A drone's lift-off hatch is held on its starboard side by a sprung slam bolt in the body, and this part is what the bolt catches. Take the latch's centre on the outer skin as datum, with distances inboard and depths below the skin. The bolt is 14 mm wide, lies 8 to 17 mm deep, ends 39.5 mm inboard and can be pushed back 5 mm; its upper front edge is a ramp. The latch housing ends at 33 mm inboard, and free room reaches to 52. The part is fixed to the 0.5 mm hatch skin and to a plywood bow whose upright front face stands 9 mm aft of the datum and, as the latch leans with the skin, about 11 mm aft of the bolt's centreline. The compressed gasket lifts the hatch with about 29 N here. It works outdoors, and 200 a year are needed.

The hatch must close with a push and then hang on the underside of the bolt. That makes the keeper a loop: its lower bar pushes the bolt's ramp back on the way down, then drops below the bolt.

The opening is 14.8 mm wide and the bar's top lies 17.05 mm deep, which leaves 0.05 mm under the bolt. The loop starts at 36 mm inboard, so the bolt reaches 3.5 mm into it, and 5 mm of travel frees it.

The bar is 4 mm thick and 3.95 mm high. Under 29 N it takes about 54 N mm, or 5 MPa, which is low for nylon. A flange running 14 mm inboard spreads the pull over the thin hatch skin, and the loop's rear side is bonded to the bow. The top follows the hatch's curve, so sintered PA12 suits it.

The part in build123d (millimetres):

```python
"""Starboard keeper."""

import functools
import math
from bisect import bisect
from build123d import *

HALF_SPAN = 1345
SWEEP = 25  # leading edge
APEX_Y = -347  # where the swept leading edges would meet
TAIL_X, NOTCH_X, ROOT_X, BEND_X, CAP_X = 83, 170, 370, 978, 1316  # corners of the trailing edge; start of the tip cap
TAIL = [(TAIL_X, 317, 234), (NOTCH_X, 208, 240), (ROOT_X, 211, 240), (BEND_X, 350, 260), (HALF_SPAN, 446, 221)]  # x, y, z
TAIL_BULGE, TAIL_SAG = 15, 7
WING = [(ROOT_X, 255, 0.11, 0.2), (BEND_X, 259, 0.11, 0.17), (CAP_X, 214, 0.09, 0), (HALF_SPAN, 210, 0.09, 0)]
REFLEX = 0.75  # share of the chord at which the camber turns; with the washout, the wing trims at cruise with neutral elevons
BODY = [(0, -312, 219, 1, 1), (50, -308, 222, 1, 0.93), (105, -295, 229, 1, 0.7), (140, -281, 235, 0.56, 0.44), (175, -264, 241, 0.13, 0.22),
        (210, -247, 246, 0.01, 0.09), (260, -224, 251, 0, 0.02), (320, -197, 254, 0, 0), (ROOT_X, APEX_Y + ROOT_X * math.tan(math.radians(SWEEP)), 255, 0, 0)]
BELLY_Z, BELLY_FRONT, BELLY_REAR = 172, -120, 95  # the flat round the payload bay
CROWN_Y, CROWN_Z = -50, 340
LAND = Pos(261, -5, 229.4) * Rot(-1, -3.5, 0)  # a flat in the lower skin for each belly panel; z points in
LAND_SIZE, LAND_FADE, LAND_MIDDLE, LAND_NORMAL = (112, 138), (26, 40), tuple(LAND.position), tuple(LAND.z_axis.direction)
SKIN = 0.4
TAIL_T = 0.85  # half thickness of the section at its tail, before the two faces close on each other
BOND = 0.15  # glue line
FIT = SKIN + BOND  # ribs and frames lie this far inside the outer surface
UPPER, LOWER = 1, -1


def straight(rows, column, x):
    i = min(max(bisect([r[0] for r in rows], x) - 1, 0), len(rows) - 2)
    a, b = rows[i], rows[i + 1]
    return a[column] + (b[column] - a[column]) * (x - a[0]) / (b[0] - a[0])


def faired(rows, column, x):
    """A curve through the rows that starts level and never overshoots them."""
    rates = [(b[column] - a[column]) / (b[0] - a[0]) for a, b in zip(rows, rows[1:])]
    slopes = [0, *(2 * p * q / (p + q) if p * q > 0 else 0 for p, q in zip(rates, rates[1:])), rates[-1]]
    i = min(max(bisect([r[0] for r in rows], x) - 1, 0), len(rows) - 2)
    step = rows[i + 1][0] - rows[i][0]
    t = (x - rows[i][0]) / step
    return (1 - t) ** 2 * ((1 + 2 * t) * rows[i][column] + t * step * slopes[i]) + t * t * ((3 - 2 * t) * rows[i + 1][column] + (t - 1) * step * slopes[i + 1])


@functools.cache
def chord_line(x):
    """y and z of the leading edge, then of the trailing edge."""
    x = abs(x)
    nose = (faired(BODY, 1, x), faired(BODY, 2, x)) if x < ROOT_X else (APEX_Y + x * math.tan(math.radians(SWEEP)), straight(WING, 1, x))
    bow = 1 - (x / TAIL_X) ** 2
    tail = (TAIL[0][1] + TAIL_BULGE * bow, TAIL[0][2] - TAIL_SAG * bow) if x < TAIL_X else (straight(TAIL, 1, x), straight(TAIL, 2, x))
    return *nose, *tail


def naca(t):
    """Half thickness of a NACA four-digit section of unit chord and thickness."""
    return 5 * (0.2969 * math.sqrt(t) - 0.126 * t - 0.3516 * t ** 2 + 0.2843 * t ** 3 - 0.1036 * t ** 4)


def flattened(x, y, z):
    """The height z of the lower surface, blended into the panel's flat."""
    (x0, y0, z0), normal, share = LAND_MIDDLE, LAND_NORMAL, 1
    for off, size, fade in zip((x - x0, y - y0), LAND_SIZE, LAND_FADE):
        share *= (1 + math.cos(math.pi * min(max((abs(off) - size / 2) / fade, 0), 1))) / 2
    return z + share * (z0 - (normal[0] * (x - x0) + normal[1] * (y - y0)) / normal[2] - z)


def contour(x, t, side):
    """y and z of the outer surface at the share t of the chord: a reflexed aerofoil, blended into belly and back."""
    x = abs(x)
    y0, z0, y1, z1 = chord_line(x)
    y, edge, z0 = y0 + (y1 - y0) * t, side * (TAIL_T - (TAIL_T - SKIN - BOND / 3) * t ** 24), z0 + side * BOND / 3
    thickness, camber = (straight(WING, k, max(x, ROOT_X)) for k in (2, 3))
    z = z0 + (z1 + edge - z0) * t + (y1 - y0) * (camber * t * (1 - t) * (REFLEX - t) + side * thickness * naca(t))
    if x >= ROOT_X:
        return y, z
    if side == LOWER:
        fore = min(max((BELLY_FRONT - y) / (BELLY_FRONT - y0), 0), 1) if y0 < BELLY_FRONT else 0
        aft = max((y - BELLY_REAR) / (y1 - BELLY_REAR), 0)
        keel = BELLY_Z + (z0 - BELLY_Z) * (1 - math.sqrt(1 - fore ** 2) + fore ** 2) / 2 + (z1 + edge - BELLY_Z) * aft ** 1.5
        return y, flattened(x, y, z + faired(BODY, 3, x) * (keel - z))
    fore, aft = min(max((CROWN_Y - y) / (CROWN_Y - y0), 0), 1), max((y - CROWN_Y) / (y1 - CROWN_Y), 0)
    crown = CROWN_Z - (CROWN_Z - z0) * (1 - (1 - fore ** 2) ** 0.7) - (CROWN_Z - z1 - edge) * aft ** 2 * (1.9 - 0.9 * aft)
    return y, z + faired(BODY, 4, x) * (crown - z)


def surface(x, y, side, depth=0.0):
    """Height of the upper or lower surface, or of the face that lies depth inside it."""
    def outer(x, y):
        y0, _, y1, _ = chord_line(x)
        return contour(x, min(max((y - y0) / (y1 - y0), 0), 1), side)[1]
    return outer(x, y) - side * depth * math.hypot(1, outer(x + 0.5, y) - outer(x - 0.5, y), outer(x, y + 0.5) - outer(x, y - 0.5))


def on_skin(x, y, side):
    """A place on the outer surface, z pointing out."""
    slope_x, slope_y = surface(x + 0.5, y, side) - surface(x - 0.5, y, side), surface(x, y + 0.5, side) - surface(x, y - 0.5, side)
    return Plane((x, y, surface(x, y, side)), x_dir=(1, 0, slope_x), z_dir=(-side * slope_x, -side * slope_y, side)).location


def profile(x, side, depth=0.0, steps=28):
    """Points on one side of the section at x, from nose to tail, depth inside the outer surface."""
    points = []
    for k in range(steps + 1):
        t = (1 - math.cos(math.pi * k / steps)) / 2
        before, here, after = (Vector(x, *contour(x, min(max(t + d, 0), 1), side)) for d in (-1e-4, 0, 1e-4))
        inward = Vector(0, 1, 0) if k == 0 else Vector(0, 0, -side) if k == steps else (after - before).cross(Vector(side, 0, 0)).normalized()
        spanwise = Vector(0, *contour(x + 0.5, t, side)) - Vector(0, *contour(x - 0.5, t, side))
        points.append(here + inward * depth * (1 if k == steps else math.hypot(1, spanwise.dot(inward))))
    return points


def curve(points):
    return Edge.make_spline(points, parameters=list(range(len(points))))


BAYS = (25, TAIL_X, NOTCH_X, 205, 317, 343, ROOT_X, 680, BEND_X)  # the skin is lofted bay by bay


def spanwise_loft(section, x0, x1):
    """One solid through section(x), creased where the trailing edge has a corner."""
    corners = [x0, *sorted(s * c for c in BAYS for s in (-1, 1) if x0 < s * c < x1), x1]
    faces = []
    for a, b in zip(corners, corners[1:]):
        count = 4 if a >= ROOT_X or b <= -ROOT_X else max(round((b - a) / 11), 4)
        bay = Solid.make_loft([section(a + (b - a) * k / count) for k in range(count + 1)])
        creases = [x for x in (a, b) if x0 < x < x1]
        faces += [f for f in bay.faces() if not any(all(abs(v.X - x) < 1e-3 for v in f.vertices()) for x in creases)]
    return Solid(Shell(faces)).fix()


@functools.cache
def room(x0, x1, depth=FIT, short=3):
    """All that lies more than depth inside the outer surface; short is the number of profile points left off at the thin trailing edge."""
    def section(x):
        top, bottom = (profile(x, side, depth)[:-short if depth > 0 else None] for side in (UPPER, LOWER))
        round_nose = curve([*top[:0:-1], (top[0] + bottom[0]) / 2, *bottom[1:]])
        return Wire([round_nose, Edge.make_line(bottom[-1], top[-1])])
    return spanwise_loft(section, x0, x1)


HERE = Location()
CUT, KEEP = Mode.SUBTRACT, Mode.INTERSECT
TALL = (150, 360)  # clears the body above and below


def pm(half):
    return -half, half


def block(x, y, z, mode=Mode.ADD, at=HERE):
    with Locations(at * Pos(min(x), min(y), min(z))):
        Box(*(abs(b - a) for a, b in (x, y, z)), align=Align.MIN, mode=mode)


HATCH_T = 0.5
LATCH_AT = (160, 50)
LATCH = on_skin(*LATCH_AT, UPPER) * Rot(0, 0, 90)  # one on each side; y points to the keeper
LATCH_W = 20
BOLT_W = 14
BOLT_Z = (-17, -8)
KEEPER_Y = (36, 40)
BOW_Y = LATCH_AT[1] + 9


@functools.cache
def make_port_keeper():
    """A loop on the hatch and its cross bow; its bar cams the bolt back and drops below it."""
    with BuildPart() as piece:
        block(pm(LATCH_W / 2 + 1), KEEPER_Y, (BOLT_Z[0] - 4, 3))
        block(pm(LATCH_W / 2 + 4), (KEEPER_Y[0], KEEPER_Y[1] + 10), (BOLT_Z[1] + 1.5, 3))
        block(pm(BOLT_W / 2 + 0.4), KEEPER_Y, (BOLT_Z[0] - 0.05, BOLT_Z[1] + 1), CUT)
        block((90, 150), (BOW_Y - BOND, BOW_Y + 20), TALL, CUT, LATCH.inverse())
        add(LATCH.inverse() * room(100, 200, HATCH_T + BOND), mode=KEEP)
    return piece.part


part = make_port_keeper()

with BuildPart() as piece:
    add(part)
    mirror(about=Plane.YZ, mode=Mode.REPLACE)

result = piece.part
```
